A camera housing on a robot is a steel U, open at the top and at both ends. Close its rear end, and give the emergency stop button a place there.

- The U is 157 mm wide inside, of 1.5 mm sheet, with 1.5 mm inside bend radii. Its top is 160 mm above the underside of its floor. The closure is welded in.
- The lid lies on top and comes off for service. Two M4 screws hold it at this end, 17 mm in from the rear face and 55 mm either side of the middle. There is no reaching inside for nuts.
- The button's box is 68 mm square, centred 70 mm above the floor's underside and 20 mm left of the middle. Four M4 screws on a 48 mm square enter it from inside the housing. Its cable gland is 16 mm across.
- A gloved fist may hit the button with 150 N.
- Rain. 150 pieces a year.

The closure needs a flat face for the button and a ledge for the lid. One piece of 1.5 mm DC01, laser-cut and bent once, gives both, and it matches the U's sheet for welding.

The panel is 157 mm wide and stands on the U's floor. Its two lower corners are clipped by 1.5 mm to clear the bend radii. At the top, a 26 mm flange turns inward, flush with the U's edges. It has two 5.4 mm holes for pressed-in M4 nuts, so the lid's screws need no hand inside.

For the button there is a 22 mm hole, which passes the 16 mm gland with room to spare, and four 4.5 mm screw holes on the 48 mm square. The button's box spreads a blow over 68 mm. The welds hold the panel on three edges and the flange stiffens the fourth.

The model, in build123d:

```python
"""Box back."""

from build123d import *

SIDES = (1, -1)
CLEAR = {3: 3.4, 4: 4.5, 5: 5.5, 6: 6.6, 8: 9, 10: 11}  # ISO 273 medium
CLINCH_HOLE = {4: 5.4, 6: 8.7}
ARCH_TOP = 1260
BOX_W, BOX_Y, BOX_Z, BOX_T, BOX_FLANGE = 160, (-890, -568), 1100, 1.5, 26
BOX_H = ARCH_TOP - BOX_Z
TRAY_SCREW_X, TRAY_SCREW_IN = 55, 17
STOP_SCREWS = 48
STOP_HOLE = 22
HEAD_STOP = (20, BOX_Y[1], 1170)


def grid(a, b=None):
    """The four corners of a rectangle of holes."""
    return [(i * a / 2, j * (b or a) / 2) for i in SIDES for j in SIDES]


def folded(points, thickness, radius):
    """Section of a bent strip: the points run along one face, and the metal lies to their left."""
    near = [Vector(*p) for p in points]
    normals = [Vector(a.Y - b.Y, b.X - a.X).normalized() for a, b in zip(near, near[1:])]
    pairs = list(zip(normals[:1] + normals, normals + normals[-1:]))
    far = [p + (m + n) * (thickness / (1 + m.dot(n))) for p, (m, n) in zip(near, pairs)]
    with BuildSketch() as section:
        Polygon(*near, *far[::-1], align=None)
        for p, q, (m, n) in list(zip(near, far, pairs))[1:-1]:
            outer, inner = (p, q) if m.cross(n).Z > 0 else (q, p)
            fillet(section.vertices().sort_by_distance(outer)[0], radius + thickness)
            fillet(section.vertices().sort_by_distance(inner)[0], radius)
    return section.sketch


def stop_holes():
    with BuildSketch() as holes:
        Circle(STOP_HOLE / 2)
        with Locations(*grid(STOP_SCREWS)):
            Circle(CLEAR[4] / 2)
    return holes.sketch


BOX_END_LINE = [(0, BOX_T), (0, BOX_H), (-BOX_FLANGE, BOX_H)]


def box_end():
    with BuildPart() as part:
        extrude(folded(BOX_END_LINE, BOX_T, BOX_T), BOX_W / 2 - BOX_T, both=True)
        chamfer(part.edges().filter_by(Axis.X).group_by(Axis.Y)[0], BOX_T)
        with Locations(*[Plane.XZ.offset(-BOX_H) * Pos(-TRAY_SCREW_IN, s * TRAY_SCREW_X) for s in SIDES]):
            Hole(CLINCH_HOLE[4] / 2, 2 * BOX_T)
    return part.part


with BuildPart() as part:
    add(box_end())
    extrude(Plane.YZ * Pos(HEAD_STOP[2] - BOX_Z, HEAD_STOP[0]) * stop_holes(), -BOX_T, mode=Mode.SUBTRACT)

result = part.part
```
